Inside the dry nose of an underwater vehicle, a tilting camera head has to be carried from a shelf in the hull. Design the piece between them.

Datum: the hull's axis, seen from the stern, x to starboard and y up. The shelf faces forward in a recess of 184 mm diameter, has a 130 mm opening, and offers four M5 threads on a 75 mm radius at 45°.

- The head weighs under 1 kg, centred about 70 mm ahead. Two cheeks end on the piece, with M4 threads at x = ±46, y = ±14.
- A connector of 44 × 20 mm is screwed on from behind at y = 44, by M3 screws at x = ±28.
- An M8x1 panel socket sits at x = 42, y = −36.
- Leads from the moving camera and its drive must pass through near the middle.

The vehicle is handled by crane, so expect jolts. Two a year.

The loads are small; what matters is holding several things in place in one plane. A flat disc of 5052, laser-cut, drilled and tapped, does it all without milling.

It is 180 mm in diameter, which leaves 2 mm all round in the recess. The thickness of 6 mm gives the connector's M3 screws two diameters of thread, and holds the M8x1 socket without a nut. Even at a threefold jolt the head bends it with only about 2 N m.

A window 60 mm wide and 78 mm high passes the leads. It lies 11 mm below the axis, so that its upper edge stays under the connector. Its rounded corners are kind to the cables. The cheeks' screws stand outside it at x = ±46 and go in from behind, through the shelf's opening.

The plate stays bare, as the nose is dry. The whole head can be built on it at the bench and then fixed by four M5 screws.

The model, in OpenSCAD:

```openscad
// Camera plate.

$fn = 96;

PORT = -1;
STARBOARD = 1;
SIDES = [PORT, STARBOARD];
STOP_SOCKET = [42, -36];
LEAD_THREAD = 8;
CAMERA_PLATE_D = 180;
CAMERA_PLATE_T = 6;
CAMERA_BOLT_R = 75;
CHEEK_Y = 42;
CHEEK_T = 8;
CHEEK_SCREW = 14;
DRAWER_Z = 44;
DRAWER_EARS = 28;
CLEARANCE_4 = 4.5;
CLEARANCE_5 = 5.5;

CHEEK_SEATS = [for (side = SIDES, way = [-1, 1]) [side * (CHEEK_Y + CHEEK_T / 2), way * CHEEK_SCREW]];

module rounded_rectangle(size, r) {
    offset(r = r)
        square([size.x - 2 * r, size.y - 2 * r], center = true);
}

module camera_plate() {
    linear_extrude(CAMERA_PLATE_T)
        difference() {
            circle(d = CAMERA_PLATE_D, $fn = 240);
            translate([0, -11])
                rounded_rectangle([60, 78], 12);
            for (a = [45 : 90 : 315])
                rotate(a)
                    translate([CAMERA_BOLT_R, 0])
                        circle(d = CLEARANCE_5);
            for (seat = CHEEK_SEATS)
                translate(seat)
                    circle(d = CLEARANCE_4);
            for (side = SIDES)
                translate([side * DRAWER_EARS, DRAWER_Z])
                    circle(d = 3);
            translate(STOP_SOCKET)
                circle(d = LEAD_THREAD);  // panel socket, M8x1
        }
}

camera_plate();
```
